Three idler cranks keep a microplate shaker's tray from turning as it circles, and each runs in a ball bearing that this part holds above a flat steel plate. The bearing, 16 mm across and 5 mm wide, has its lower face 17 mm above the plate; it arrives already pressed onto its crank, goes in from above by hand, and may rest only on the outer 1.5 mm of its face. On the same axis an M4 screw stands 8 mm out of the plate and centres the part, which has a room 22.8 mm across and 23 mm high between steel weights and the crank's web, and which bears 5 N circling sideways 32.5 mm above the plate at up to 1,200 rpm, and 40 N downwards when a plate is pressed in, inside a closed case for 10,000 hours; 9,000 are needed yearly.

This is a round post with a bearing seat at one end and a thread at the other, so it is turned from 22 mm bar in aluminium 6061-T6. That diameter leaves at least 0.4 mm to the weights. At 22 mm high it ends level with the bearing, 1 mm below the crank's web.

The seat is 16.02 mm across and 5 mm deep. The 0.02 mm of play is for retaining compound: a press fit here would have to be pushed home through the balls, as the inner ring is already tight on the crank. A 0.4 mm chamfer leads the bearing in. Seat and shoulder are bored in one chucking, so the bearing sits square. The 13 mm bore below keeps the shoulder to the outer ring.

That bore stops 9 mm above the base, which leaves enough solid metal for the 8 mm of M4 screw. The sideways load tips the pillar with only 5 N × 32.5 mm = 163 N·mm, which the clamped 22 mm base holds easily.

CAD program (CadQuery, mm):

```python
"""Pillar."""

import cadquery as cq

SMALL = (5, 16, 5)
SMALL_SEAT = SMALL[1] + 0.02
LEDGE = 1.5
PILLAR_D, PILLAR_H, PILLAR_THREAD = 22, 22, 9
EDGE = 0.4

pillar = (
    cq.Workplane("XY")
    .circle(PILLAR_D / 2)
    .extrude(PILLAR_H)
    .faces(">Z")
    .workplane()
    .cboreHole(SMALL[1] - 2 * LEDGE, SMALL_SEAT, SMALL[2], PILLAR_H - PILLAR_THREAD)
    .faces(">Z")
    .edges()
    .chamfer(EDGE)
    .faces("<Z")
    .workplane()
    .hole(4)  # M4
)

result = pillar
```
